Three round posts carry the yarn feeders above a knitting machine. Under each goes a plate, which at two of them also holds a fitting for an air hose or a cable from the leg below.

Datum is the post's axis, with distances outward along the leg. The post is 45 mm across and stands on the plate; its M20 stud passes through into the cast-iron bed, which can take an M8 thread anywhere within 40 mm of the axis on the inner side. The bed ends 35 mm outward. Beyond it the leg's cover lies 4 mm lower, with a 32 mm hole at 70 mm under each fitting. The fitting stands over that hole: thread M20 x 1.5, 10 mm long, hexagon 27 mm.

Each post presses down with 1.1 kN. Pulling a plug may lift the fitting with 100 N. The plate must not turn while the post is screwed tight, and lint should stay out of the hole. All three are alike: 360 a year.

The plate is clamped between post and bed, and reaches out past the bed's edge to hold a fitting over the hole in the leg's cover.

It is laser-cut from S235, 144 x 84 x 10 mm, then drilled, tapped and powder-coated. Ten millimetres gives the fitting 10 / 1.5 = 6 full turns in the plate itself, so no nut is needed in the 4 mm gap below. It is also strong enough: the post holds the plate down, and 100 N lifts it 70 - 22.5 = 47.5 mm beyond the post's edge, which makes 4,750 / (84 x 10² / 6) = 3.4 MPa.

A 21 mm hole passes the post's stud. One M8 screw, 34 mm from the post's axis, stops the plate from turning as the post is tightened; its head clears the post by 5 mm.

The tapped hole lies 70 mm out, and the plate runs on to 110 mm. So it covers the whole 32 mm hole in the cover and keeps lint from falling in.

CAD program (build123d, mm):

```python
"""Post foot."""

from collections import namedtuple
from math import radians, tan
from build123d import *

COARSE = {3: 0.5, 4: 0.7, 5: 0.8, 6: 1, 8: 1.25, 10: 1.5, 12: 1.75, 16: 2, 20: 2.5}
POST_R = 730
POST_FOOT_T = 10
POST_FOOT_SCREW = (-20, -28)
SERVICE_R = 800
UP = (0, 0, 1)
DOWN = (0, 0, -1)
OUT = (1, 0, 0)
LEFT = (0, 1, 0)
CUT = Mode.SUBTRACT
STANDING = (Align.CENTER, Align.CENTER, Align.MIN)
Drilling = namedtuple("Drilling", "points direction d depth pitch counterbore fit", defaults=(None, None, False))


def way(place, direction):
    return tuple((place * Pos(*direction)).position - place.position)


def aim(point, direction):
    """A place whose z axis points that way; its x axis points up if z lies level."""
    return Plane(point, x_dir=UP if abs(direction[2]) < 1e-9 else None, z_dir=direction).location


def outline(corners, plane=Plane.XY):
    """A sketch through corners (u, v) or (u, v, radius)."""
    clockwise = sum((b[0] - a[0]) * (b[1] + a[1]) for a, b in zip(corners, corners[1:] + corners[:1])) > 0
    with BuildSketch(plane) as sketch:
        Polygon(*[c[:2] for c in corners[::-1 if clockwise else 1]], align=None)
        for u, v, radius in (c for c in corners if len(c) == 3):
            fillet(sketch.vertices().sort_by_distance((u, v, 0))[0], radius)
    return sketch.sketch


def prism(corners, axis, start, end, mode=Mode.ADD):
    """Extrudes corners (y, z) along X, (x, z) along Y or (x, y) along Z."""
    plane, direction = {"X": (Plane.YZ.offset(start), OUT), "Y": (Plane.XZ.offset(-start), LEFT), "Z": (Plane.XY.offset(start), UP)}[axis]
    extrude(outline(corners, plane), end - start, dir=direction, mode=mode)


def rectangle(u0, u1, v0, v1, radius=0):
    return [(u, v, radius) if radius else (u, v) for u, v in ((u0, v0), (u1, v0), (u1, v1), (u0, v1))]


def turned(corners, mode=Mode.ADD, at=Location(), arc=360):
    """Revolves corners (r, z) about the z axis of a place."""
    revolve(at * outline(corners, Plane.XZ), Axis(at.position, way(at, UP)), arc, mode=mode)


def pins(points, direction, d, length, mode=Mode.ADD):
    with Locations(*[aim(p, direction) for p in points]):
        Cylinder(d / 2, length, align=STANDING, mode=mode)


def holes(points, direction, d, depth):
    pins(points, direction, d, depth, CUT)


def tapped(points, direction, d, depth, pitch=None, counterbore=None):
    return Drilling(points, direction, d, depth, pitch or COARSE[d], counterbore)


def drill(table, pointed=False):
    for row in table:
        holes(row.points, row.direction, row.d, row.depth)
        if row.counterbore:
            holes(row.points, row.direction, *row.counterbore)
        for point in row.points if pointed else ():
            r = (row.d - (row.pitch or 0)) / 2
            turned([(0, row.depth), (r, row.depth), (0, row.depth + r * tan(radians(20)))], CUT, aim(point, row.direction))


def post_foot_holes():
    return [Drilling([(*POST_FOOT_SCREW, POST_FOOT_T)], DOWN, 9, POST_FOOT_T), tapped([(SERVICE_R - POST_R, 0, POST_FOOT_T)], DOWN, 20, POST_FOOT_T + 7, 1.5)]  # for a socket or union


with BuildPart() as p:
    prism(rectangle(-34, 110, -42, 42, 10), "Z", 0, POST_FOOT_T)
    holes([(0, 0, 0)], UP, 21, POST_FOOT_T)
    drill(post_foot_holes())

result = p.part
```
